The input shaft's bearings should go into the gearbox as one unit that can be moved along its axis to set a bevel mesh. This part is the sleeve around them. Heights count from the bevel's apex.

- Housing: 82 mm bore, opening at 88.5 into a well 104.5 mm across; its top face is at 96.5. A 0.5 mm setting shim lies on the well's floor.
- Motor adapter: sits on the top face, with an 82 mm bore to be centred by this part. Its four M6 screws pass down through the well on a 94 mm circle.
- Two ball bearings, 72 mm outside, from 45 to 79; they must slide in, and be held both ways.
- Shaft seal, 72 x 8, above them.
- The turning bevel is 67 mm across at height 41.5 and wider below. A 66 mm ring turns above 96.

In an emergency stop the bearings push up with 2,300 N or down with 720 N. Grease must not pass outside the sleeve. Build rate: 400 a year.

Bearing bore and outer fits must share one axis, so the sleeve is turned from C45, ground and blackened.

It slides in the housing at 81.98 mm. The same diameter stands 3 mm above the top face and centres the adapter. The 72.01 mm bore lets the bearings slide in onto a 2.5 mm lip at the bottom, which stays 1 mm above the bevel. Above them a groove 75 mm across takes a circlip, with room for a 0.5 mm shim to remove end play. The seal then sits on the circlip; a 9 mm long taper at the mouth eases its rim in.

The flange is 104 mm across and 7 thick. Four M4 screws hold it, sunk 4.5 mm so that the adapter clears them. The M6 holes leave only 1.7 mm to the edge, acceptable because those screws pass freely.

An O-ring groove at 84.5 stops grease outside. Between its corner and the circlip groove's 2.3 mm of steel remains.

The part in FreeCAD (millimetres):

```python
"""Input cartridge."""

import math

import FreeCAD as App
import Part
from FreeCAD import Vector

SLIP, SLIDE = 0.02, 0.01  # play of spigots, and of bearing rings that slide
EDGE = 0.5
THREADS = {4: (0.7, 3.3, 4.5, 7), 6: (1, 5, 6.6, 10), 8: (1.25, 6.8, 9, 13), 12: (1.75, 10.2, 13.5, 18), 14: (1.5, 12.5, 15.5, 21)}
INPUT_RIM_LEAD = (1, 9)
INPUT_BEARING = (35, 72, 17, 46.8)  # 7207 B back to back: the load lines span 62, and the lower one meets the mesh
SHIM = 0.5  # every shim is a pack that is made up at assembly, drawn as one
INPUT_CLIP = (62.2, 75, 2.5, 2.65)
GROOVE_W = 2.7
GROOVE_DEPTH = 1.5
BEVEL_BACK = 45
COLUMN_TOP = 96.5
ROOM_D = 82
WELL_DEPTH = 8
ADAPTER_CIRCLE = 94
ADAPTER_SCREW = (6, 40)
CARTRIDGE_D, CARTRIDGE_T, CARTRIDGE_LIP_D, CARTRIDGE_LIP, SPIGOT_H = 104, 7, 65, 2.5, 3
CARTRIDGE_SCREW, CARTRIDGE_SINK_D, CARTRIDGE_SINK, CARTRIDGE_ORING_AT = (4, 12), 8, 4.5, 84.5
CARTRIDGE_AT = COLUMN_TOP - WELL_DEPTH + SHIM
CARTRIDGE_END, CARTRIDGE_FACE, CARTRIDGE_TOP = BEVEL_BACK - CARTRIDGE_LIP, CARTRIDGE_AT + CARTRIDGE_T, COLUMN_TOP + SPIGOT_H
UPPER_BEARING_AT = BEVEL_BACK + INPUT_BEARING[2]
COLLAR_AT = UPPER_BEARING_AT + INPUT_BEARING[2]
INPUT_CLIP_TOP = COLLAR_AT + SHIM + INPUT_CLIP[2]  # the shim leaves no end play under the circlip; the seal seats on top


def outside(start, *steps):
    """The contour of a stepped outside, downward from z = start; each step is (diameter, the z where it ends, its lead-in if any)."""
    return stepped(start, steps, 1)


def inside(start, *steps):
    """The same for a stepped bore."""
    return stepped(start, steps, -1)


def stepped(start, steps, side):
    """Points as (diameter, z), with a chamfer on the ends and on each standing corner that has room for one."""
    points = []
    for k, (d, end, *lead) in enumerate(steps):
        room = lambda n: EDGE * (n in (-1, len(steps)) or side * (d - steps[n][0]) > 3 and start - end > 2)
        (wide, long), foot = lead[0] if lead else [room(k - 1)] * 2, room(k + 1)
        points += [(d - 2 * side * wide, start)] * bool(wide) + [(d, start - long), (d, end + foot)] + [(d - 2 * side * foot, end)] * bool(foot)
        start = end
    return points


CARTRIDGE_OUT = outside(CARTRIDGE_TOP, (ROOM_D - SLIP, CARTRIDGE_FACE), (CARTRIDGE_D, CARTRIDGE_AT), (ROOM_D - SLIP, CARTRIDGE_END))
CARTRIDGE_IN = inside(CARTRIDGE_TOP, (INPUT_BEARING[1] + SLIDE, BEVEL_BACK, INPUT_RIM_LEAD), (CARTRIDGE_LIP_D, CARTRIDGE_END))


def polar(r, angle):
    return r * math.cos(angle), r * math.sin(angle)


def circle_of(d, count=4, start=0):
    return [polar(d / 2, math.radians(start + 360 * k / count)) for k in range(count)]


CARTRIDGE_HOLES = THREADS[CARTRIDGE_SCREW[0]][2], circle_of(ADAPTER_CIRCLE, start=45)
ADAPTER_HOLES = THREADS[ADAPTER_SCREW[0]][2], circle_of(ADAPTER_CIRCLE)


def turned(out, bore):
    points = [Vector(d / 2, 0, z) for d, z in bore + out[::-1]]
    half = Part.Face(Part.makePolygon(points + points[:1]))
    return half.revolve(Vector(0, 0, 0), Vector(0, 0, 1), 360)


def groove(bore, d, depth, top):
    """A ring-shaped cut, downward from z = top."""
    return make_washer(bore, d, depth).translated(Vector(0, 0, top - depth))


def make_washer(bore, d, thickness):
    return Part.makeCylinder(d / 2, thickness).cut(Part.makeCylinder(bore / 2, thickness))


cartridge = turned(CARTRIDGE_OUT, CARTRIDGE_IN)
cartridge = cartridge.cut(groove(CARTRIDGE_LIP_D, INPUT_CLIP[1], INPUT_CLIP[3], INPUT_CLIP_TOP))
cartridge = cartridge.cut(groove(ROOM_D - 2 * GROOVE_DEPTH, CARTRIDGE_D, GROOVE_W, CARTRIDGE_ORING_AT + GROOVE_W / 2))
for x, y in CARTRIDGE_HOLES[1]:
    cartridge = cartridge.cut(Part.makeCylinder(CARTRIDGE_HOLES[0] / 2, CARTRIDGE_T, Vector(x, y, CARTRIDGE_AT)))
    cartridge = cartridge.cut(Part.makeCylinder(CARTRIDGE_SINK_D / 2, CARTRIDGE_SINK, Vector(x, y, CARTRIDGE_FACE - CARTRIDGE_SINK)))
for x, y in ADAPTER_HOLES[1]:
    cartridge = cartridge.cut(Part.makeCylinder(ADAPTER_HOLES[0] / 2, CARTRIDGE_T, Vector(x, y, CARTRIDGE_AT)))

result = cartridge
Part.show(result)
```
